This is the outer body of an outdoor car-charging post (4,000 a year, -30 to 50 °C), and it passes a 500 N push on its front, 800 mm up, to a pole inside it. Measured up from its foot, sideways from the middle and in depth from its flat back face, brackets at 260 and 660 mm pull it onto rubber bumpers 44 mm wide, which lie 14 mm inside and need 2 mm of squeeze; behind it, a mast bears by two lips 17 mm out, starting 49 mm off centre, and its screws, 25 mm off centre, draw up a face 20 mm out. From above, an electronics head slides down to 790 mm, with a flange 190 mm wide and 8 mm thick and an exposed front 173 mm wide, and a terminal plate takes M4 screws 16 mm inside, 52 mm off centre. The brackets' M6 screws sit 41 mm off centre, the mast's 1/4-20 screws at 860 and 1164 mm, and the plate's at 951 and 1168 mm, with two more M4 screws in line below them, at 830 mm, for cable ties. The plate's sliding shroud has screws 57 mm off centre, at 1036 and 1086 mm, whose tips stand out 2 mm behind the plate. Two M5 screws at 871 and 911 mm, 2 mm left of the middle as seen from the front, hold the keeper that locks the head; a rivet nut in a 9 mm hole in the middle, at 150 mm, takes the knob that the mast hangs on. The skirt of the head's cap reaches down outside the body to 1198 mm.

Nearly everything that meets this body runs up and down it, so it is one extrusion in 6063-T6, with the interfaces drawn into the section; window, holes and the rails' ends are cut afterwards. Its width of 200 mm is the 190 mm flange, 1 mm of play at each side and two 4 mm walls. Pairs of ribs form grooves 9 mm wide, in which the 8 mm flange slides freely.

Inside the back, two ribs end 16 mm from the back face and so squeeze the bumpers by 2 mm. Outside, rails 17 mm high carry the mast's lips. A 20 mm rib on each side of the mast's screws takes their pull, which would otherwise bend the walls across the gap. Ledges 6 mm thick give the M4 screws their thread.

The push loads the upper bracket with 500 × 540 / 400 = 675 N. The 174 mm window clears the head by 0.5 mm a side.

CAD program (CadQuery, mm):

```python
"""Shell. Z is up from the foot and X sideways from the middle; the flat back face lies at Y = 106, and the front toward -Y."""

from math import cos, radians, sin, sqrt, tan
import cadquery as cq

SIDES = (1, -1)
WALL = 3
CLEAR = {2.9: 3.2, 3.5: 4, 4: 4.5, 4.2: 4.6, 5: 5.5, 6: 6.6}
RIVET_NUT_D = 9
SHELL_H, SHELL_HALF, SHELL_WALL = 1206, 100, 4
FRONT_Y, FRONT_R, CORNER_R = -63, 340, 6
ROUND_Y, BACK_Y = 20, 106  # centre of the round back, and its flat
SILL_Z, WINDOW_HALF, WINDOW_R = 790, 87, 4
FLUTES, FLUTE_PITCH, FLUTE_R, FLUTE_DEPTH = 14, 12, 2.8, 1.5
SIDE_FLUTES, BACK_FLUTES = (-38, -14, 10), (8, 22, 36, 50)
RAIL_X, RAIL_T, RAIL_TOP, RAIL_CUT = 49, 3, 1194, 0.4  # rails that the mast bears on
GUIDE_X, GUIDE_T, GUIDE_PLAY = 90, 3, 0.5  # grooves for the head's flange
LEDGE_X, LEDGE_Y, LEDGE_T, SADDLE_X, SADDLE_T = 46, 90, 6, 16, 4  # seats of power plate and pole
BRACKET_ZS = (260, 660)
BRACKET_X = 41
BRACKET_SCREWS = [(s * BRACKET_X, z) for z in BRACKET_ZS for s in SIDES]
KNOB_Z = 150
MAST_SCREW_X = 25
MAST_SCREW_HOLE = 7
MAST_SCREWS = [(s * MAST_SCREW_X, z) for z in (860, 1164) for s in SIDES]
BEARER_GAP, BEARER_T = 15, 2.5  # a rib each side of the mast screws bears their pull
KEEPER_D = 52
KEEPER_SCREWS = [(-2, z) for z in (-21, -61)]
PLATE_Z = 936
PLATE_SCREWS = [(s * 52, y) for y in (15, 232) for s in SIDES]
SHROUD_SCREWS = [(s * 57, y) for y in (100, 150) for s in SIDES]  # further apart than the shroud is deep, so that it doesn't cock
TIP_ROOM = (7.5, 3)  # across and deep, in the ledges, for the tips of the shroud's screws
MAST_Y = 166
MAST_HALF_D = 43
SIGN_BED = 40
PART_Y = -20
GASKET_T = 2
HOLSTER_Y = -16
HOLSTER_Z = 920
TILT = 10
LEDGE_TIES = [(x, -106) for x, y in PLATE_SCREWS[:2]]  # on the shell's ledges, below the power plate: power lead and supply wires
KEEPER_Z = round(HOLSTER_Z + (BACK_Y - SHELL_WALL - KEEPER_D - HOLSTER_Y) * tan(radians(TILT)))


def shifted(places, dx, dy):
    return [(x + dx, y + dy) for x, y in places]


def holes(places, y, depth, d):
    """Cutters at (x, z) places, from y toward the front, or toward the back if depth is negative."""
    return cq.Workplane("XZ", origin=(0, y, 0)).pushPoints(places).circle(d / 2).extrude(depth)


def bar(x0, x1, y0, y1, r):
    """Upright bar with rounded corners, as tall as the shell."""
    return (
        cq.Workplane("XY", origin=((x0 + x1) / 2, (y0 + y1) / 2, 0))
        .rect(abs(x1 - x0), abs(y1 - y0))
        .extrude(SHELL_H)
        .edges("|Z")
        .fillet(r)
    )


def post(grow):
    """Bowed front, straight sides and round back with a flat: the shell's outside, or its hollow if grow is negative."""
    half, back = SHELL_HALF + grow, BACK_Y + grow
    corner = FRONT_Y + FRONT_R - sqrt((FRONT_R + grow) ** 2 - half ** 2)
    flat = sqrt(half ** 2 - (back - ROUND_Y) ** 2)
    return (
        cq.Workplane("XY")
        .moveTo(-half, corner)
        .threePointArc((0, FRONT_Y - grow), (half, corner))
        .lineTo(half, ROUND_Y)
        .radiusArc((flat, back), -half)
        .lineTo(-flat, back)
        .radiusArc((-half, ROUND_Y), -half)
        .close()
        .extrude(SHELL_H)
        .edges("|Z")
        .edges("<Y or >Y")
        .fillet(CORNER_R + grow)
    )


out = FLUTE_R - FLUTE_DEPTH
front = [(x, FRONT_Y + FRONT_R - sqrt((FRONT_R + out) ** 2 - x ** 2)) for x in ((k - (FLUTES - 1) / 2) * FLUTE_PITCH for k in range(FLUTES))]
side = [(SHELL_HALF + out, y) for y in SIDE_FLUTES]
side += [((SHELL_HALF + out) * cos(radians(a)), ROUND_Y + (SHELL_HALF + out) * sin(radians(a))) for a in BACK_FLUTES]

void = post(-SHELL_WALL)
for s in SIDES:
    for y in (PART_Y - GASKET_T - WALL - GUIDE_PLAY - GUIDE_T, PART_Y + WALL + GUIDE_PLAY):
        void = void.cut(bar(s * GUIDE_X, s * SHELL_HALF, y, y + GUIDE_T, 1))
    void = void.cut(bar(s * LEDGE_X, s * SHELL_HALF, LEDGE_Y, LEDGE_Y + LEDGE_T, 1))
    void = void.cut(bar(s * SADDLE_X - SADDLE_T / 2, s * SADDLE_X + SADDLE_T / 2, LEDGE_Y, BACK_Y, 0.5))

shell = post(0)
for s in SIDES:
    shell = shell.union(bar(s * RAIL_X, s * (RAIL_X + RAIL_T), BACK_Y - 3, MAST_Y - MAST_HALF_D, 0.5))
    for x in (s * MAST_SCREW_X + k * (BEARER_GAP + BEARER_T) / 2 for k in SIDES):
        shell = shell.union(bar(x - BEARER_T / 2, x + BEARER_T / 2, BACK_Y - 3, MAST_Y - SIGN_BED, 0.5))
shell = shell.cut(void)

flutes = (
    cq.Workplane("XY")
    .pushPoints(front + [(s * x, y) for x, y in side for s in SIDES])
    .circle(FLUTE_R)
    .extrude(SHELL_H)
)
window = (
    cq.Workplane("XZ", origin=(0, -35, (SILL_Z + SHELL_H + 10) / 2))
    .rect(2 * WINDOW_HALF, SHELL_H + 10 - SILL_Z)
    .extrude(35)
    .edges("|Y")
    .fillet(WINDOW_R)
)
# the head cap's skirt passes here
skirt_room = cq.Workplane("XY", origin=(0, BACK_Y - RAIL_CUT, RAIL_TOP)).box(
    2 * SHELL_HALF, MAST_Y - BACK_Y + RAIL_CUT, SHELL_H - RAIL_TOP, centered=(True, False, False)
)

result = (
    shell.cut(flutes)
    .cut(window)
    .cut(skirt_room)
    .cut(holes(MAST_SCREWS, BACK_Y, SHELL_WALL, MAST_SCREW_HOLE))
    .cut(holes(BRACKET_SCREWS, BACK_Y, SHELL_WALL, CLEAR[6]))
    .cut(holes(shifted(KEEPER_SCREWS, 0, KEEPER_Z), BACK_Y, SHELL_WALL, CLEAR[5]))
    .cut(holes([(0, KNOB_Z)], BACK_Y, SHELL_WALL, RIVET_NUT_D))
    .cut(holes(shifted(PLATE_SCREWS + LEDGE_TIES, 0, PLATE_Z), LEDGE_Y, -LEDGE_T, 4))
    .cut(holes(shifted(SHROUD_SCREWS, 0, PLATE_Z), LEDGE_Y, -TIP_ROOM[1], TIP_ROOM[0]))
)
```
